Turning this spindle a quarter turn locks a fork's damper. Depths are from the cap's lower face, which takes its upward thrust.

- Valve bore: 10 mm, from 107 to 125 mm deep. Oil enters from below and leaves by two opposed 2.5 mm ports at 115.5 mm into a low-pressure tube. Ports open in one position and shut in the other, with 15 degrees of setting error either way.
- Cap: 8 mm bore, 26.5 mm long, sealed by a 5.5 x 1.5 O-ring.
- Knob: from 26.9 mm above the datum, on a 5.5 mm square 4 mm high, with an M3 screw.
- Inside, a relief valve from the inlet to the low-pressure tube: 4 mm seat, 3 mm ball, spring 3.7 mm outside. From the lower end to the spring's far end: 21 mm.
- Oil up to 150 bar; hand torque 1.8 N·m.
- Rain at the top.
- 30,000 a year.

One end stands in the weather and the other is a close-fitting valve, so I take stainless 303 bar. It is turned, milled and drilled, and the valve end is ground.

That end is 9.98 mm across, 0.02 mm under its bore. Two flats, 8 mm apart and 9.5 mm long, let oil reach the ports. Turned away, the round lands cover them over about 78 degrees, so 15 degrees of error still leaves the valve shut. Above the flats 5.5 mm of full round seals toward the low-pressure tube.

At 150 bar the oil pushes up with 15 MPa × 78.5 mm² = about 1,180 N. The 10.5 mm shank ends in a shoulder that passes this to the cap.

A 4 mm bore, 21 mm deep, holds the relief valve. Its 2 mm cross hole, 18 mm from the end, vents above the valve bore.

The stem is 7.96 mm, with a 5.6 mm groove for the O-ring. There 1.8 N·m gives 52 MPa of shear. The square is milled on its end.

The part in CadQuery (millimetres):

```python
"""Lock spindle. Z runs up from its lower end; the cap's lower face, the datum for depths, is at Z = 122 (SHOULDER)."""

import cadquery as cq

CROWN_Z = 454
SOCKET_H = 39
GLAND_W = 2.2
CAP_H = 3.5
STEM_D = 8
STEM_FLATS = 5.5
STEM_DRIVE = 4
KNOB_GAP = 0.4
KNOB_M = 3
KNOB_THREAD = 6
TUBE_L = 150
SPIGOT_L = 9
DAMPER_CAP_L = 14
VALVE_FLANGE = 4
NECK_L = 4
NOSE_L = 21
SPOOL_DEPTH = 18
SPOOL_D, SPOOL_FLATS, SPOOL_FLAT_L, SPOOL_GAP, SPOOL_FIT, FIT = 10, 8, 9.5, 3, 0.02, 0.04
SPOOL_L, SHANK_D, STEM_RING_Z, STEM_RING_ROOT = 22, 10.5, 13, 5.6
RELIEF_D = 4
RELIEF_DEPTH = 21
VENT_D = 2
VENT_Z = 18
TOP_Z = CROWN_Z + SOCKET_H
KNOB_Z = TOP_Z + CAP_H + KNOB_GAP
VALVE_Z = TOP_Z - DAMPER_CAP_L - TUBE_L - VALVE_FLANGE
NOSE_Z = VALVE_FLANGE + SPIGOT_L + NECK_L
SPINDLE_Z = VALVE_Z + NOSE_Z + NOSE_L - SPOOL_DEPTH + SPOOL_GAP
SHOULDER = TOP_Z - DAMPER_CAP_L - SPIGOT_L - SPINDLE_Z
SPINDLE_L = KNOB_Z + STEM_DRIVE - SPINDLE_Z
COARSE = {3: 0.5, 5: 0.8, 6: 1, 8: 1.25}  # metric pitches


def tapped(m, z, depth):
    """A blind thread at its major diameter, drilled three pitches deeper."""
    core = m - COARSE[m]
    drill = depth + 3 * COARSE[m]
    return (
        cq.Workplane("XZ", origin=(0, 0, z))
        .polyline([
            (0, 0.5),
            (m / 2, 0.5),
            (m / 2, -depth),
            (core / 2, -depth),
            (core / 2, -drill),
            (0, -drill - 0.3 * core),
        ])
        .close()
        .revolve(360, (0, 0), (0, 1))
    )


spindle = (
    cq.Workplane("XY")
    .circle((SPOOL_D - SPOOL_FIT) / 2)
    .extrude(SPOOL_L)
    .faces("<Z")
    .chamfer(0.5)
    .faces(">Z")
    .workplane()
    .circle(SHANK_D / 2)
    .extrude(SHOULDER - SPOOL_L)
    .faces(">Z")
    .workplane()
    .circle((STEM_D - FIT) / 2)
    .extrude(SPINDLE_L - STEM_DRIVE - SHOULDER)
    .faces(">Z")
    .workplane()
    .transformed(rotate=(0, 0, 45))
    .rect(STEM_FLATS, STEM_FLATS)
    .extrude(STEM_DRIVE)
)

groove = (
    cq.Workplane("XY", origin=(0, 0, SHOULDER + STEM_RING_Z))
    .circle(SHANK_D)
    .circle(STEM_RING_ROOT / 2)
    .extrude(GLAND_W)
)
flats = (
    cq.Workplane("XY")
    .pushPoints([(0, s * (SPOOL_FLATS / 2 + 2)) for s in (1, -1)])
    .rect(20, 4)
    .extrude(SPOOL_FLAT_L)
)
relief = cq.Workplane("XY").circle(RELIEF_D / 2).extrude(RELIEF_DEPTH)
vent = (
    cq.Workplane("YZ", origin=(0, 0, VENT_Z))
    .circle(VENT_D / 2)
    .extrude(SPOOL_D, both=True)
)

result = (
    spindle.cut(groove)
    .cut(flats)
    .cut(relief)
    .cut(vent)
    .cut(tapped(KNOB_M, SPINDLE_L, KNOB_THREAD))
)
```
